The removable front of an indoor panelboard is a shallow steel tray with its open side forward. Its top end is open too, and this part closes it. Sizes are in mm from the middle of the tray's top edge, on its face; y is up, z forward.

- The tray is 1.5 thick. Its side walls measure 273 over their outsides and end at y 0, and its flanges reach z 21.
- It has 5.3 mm holes at x ±107.5, y -12.3. 10-32 screws go in there from the front, and nobody can hold a nut behind.
- The box allows nothing beyond z 26.
- People may lift the whole front, 2.5 kg, by this part's front edge.
- It is seen when the door is open and should match the tray's grey.
- Yearly need: 20,000.

Closing an open end and screwing to the face takes only two flat sides, so this is an angle with one bend. It is stamped from 1.5 mm DC01 steel and painted to match the tray.

The lap goes 22 mm down behind the tray's face, where the screws draw it tight. The inside bend of 1 mm begins level with the tray's edge, so the lap lies flat and the lip stands 1 mm above the side walls. The lip is 274.6 mm wide, which covers the walls with 0.8 mm over on each side. It reaches z 22.5, past the flanges and 3.5 mm inside the limit.

Plain sheet would hold 1.5 / 0.79 = 1.9 turns of thread. Collars drawn to the back make it 2.8 mm, or 3.5 turns, and no nuts are needed.

If one hand lifts 25 N on 80 mm of the lip's front edge, the bend sees 25 x 25 / (80 x 1.5² / 6) = 21 MPa, far below yield.

The lip's two front corners stand 1.5 mm proud of the flanges, where hands take hold, and square ones could cut. They are rounded to 2.5 mm, like those of the lap, and the front edge is deburred. Level with the flanges' face the rounding takes only 0.2 mm off each side, so the lip still covers the walls.

CAD program (FreeCAD, mm):

```python
"""End piece. Angle that closes the top of the tray. Origin: the middle of the tray's top edge, on its face."""

import math
import FreeCAD as App
import Part
from FreeCAD import Vector

UNF10_D = 4.83  # 10-32
SIDES = (-1, 1)
SHEET_T, SHEET_BEND, CORNER = 1.5, 1, 2.5
FRONT_SCREW_X = 107.5
JOIN_SCREW_INSET = 12.3
COLLAR = 1.3
LAP_LENGTH = 22
TOP_LIP_WIDTH, TOP_LIP_DEPTH = 274.6, 22.5
LIP_OFFSET = SHEET_BEND + SHEET_T / 2


def angle_section(x):
    """The section of the angle at x, its corner bent to the inside radius."""
    inner, outer = LIP_OFFSET - SHEET_T / 2, LIP_OFFSET + SHEET_T / 2
    top, bottom = -SHEET_T, -2 * SHEET_T
    bend_y, bend_z = inner - SHEET_BEND, top + SHEET_BEND

    def bend_middle(radius):
        reach = radius * math.sqrt(0.5)
        return Vector(x, bend_y + reach, bend_z - reach)

    lap_bottom = Vector(x, -LAP_LENGTH, bottom)
    lap_top = Vector(x, -LAP_LENGTH, top)
    outer_start, outer_end = Vector(x, bend_y, bottom), Vector(x, outer, bend_z)
    inner_start, inner_end = Vector(x, inner, bend_z), Vector(x, bend_y, top)
    lip_outer = Vector(x, outer, TOP_LIP_DEPTH)
    lip_inner = Vector(x, inner, TOP_LIP_DEPTH)
    edges = [
        Part.LineSegment(lap_bottom, outer_start).toShape(),
        Part.Arc(outer_start, bend_middle(SHEET_BEND + SHEET_T), outer_end).toShape(),
        Part.LineSegment(outer_end, lip_outer).toShape(),
        Part.LineSegment(lip_outer, lip_inner).toShape(),
        Part.LineSegment(lip_inner, inner_start).toShape(),
        Part.Arc(inner_start, bend_middle(SHEET_BEND), inner_end).toShape(),
        Part.LineSegment(inner_end, lap_top).toShape(),
        Part.LineSegment(lap_top, lap_bottom).toShape(),
    ]
    return Part.Face(Part.Wire(edges))


def collars(part, places, face, bore, thickness):
    """Holes in a sheet with their rims drawn to the back."""
    height = thickness + COLLAR
    bases = [Vector(x, y, face - height) for x, y in places]
    rims = [Part.makeCylinder(bore / 2 + thickness / 2, height, base) for base in bases]
    bores = [Part.makeCylinder(bore / 2, height + 2, base - Vector(0, 0, 1)) for base in bases]
    return part.fuse(rims).removeSplitter().cut(bores)


def round_corners(part, places, radius):
    """Rounds the corners of a blank that lie at these places, seen from the front."""
    corners = [
        e for e in part.Edges
        if e.BoundBox.XLength < 0.01 and e.BoundBox.YLength < 0.01
        and any(abs(e.CenterOfMass.x - x) + abs(e.CenterOfMass.y - y) < 0.01 for x, y in places)
    ]
    return part.makeFillet(radius, corners)


piece = angle_section(-TOP_LIP_WIDTH / 2).extrude(Vector(TOP_LIP_WIDTH, 0, 0))
piece = round_corners(piece, [(s * TOP_LIP_WIDTH / 2, -LAP_LENGTH) for s in SIDES], CORNER)
# Hands lift the front by the lip, so its front corners are rounded too and its front edge is deburred.
lip_corners = [
    e for e in piece.Edges
    if e.BoundBox.XLength < 0.01 and e.BoundBox.ZLength < 0.01
    and abs(e.CenterOfMass.z - TOP_LIP_DEPTH) < 0.01
]
piece = piece.makeFillet(CORNER, lip_corners)
piece = collars(piece, [(s * FRONT_SCREW_X, -JOIN_SCREW_INSET) for s in SIDES], -SHEET_T, UNF10_D, SHEET_T)

result = piece
Part.show(result)
```
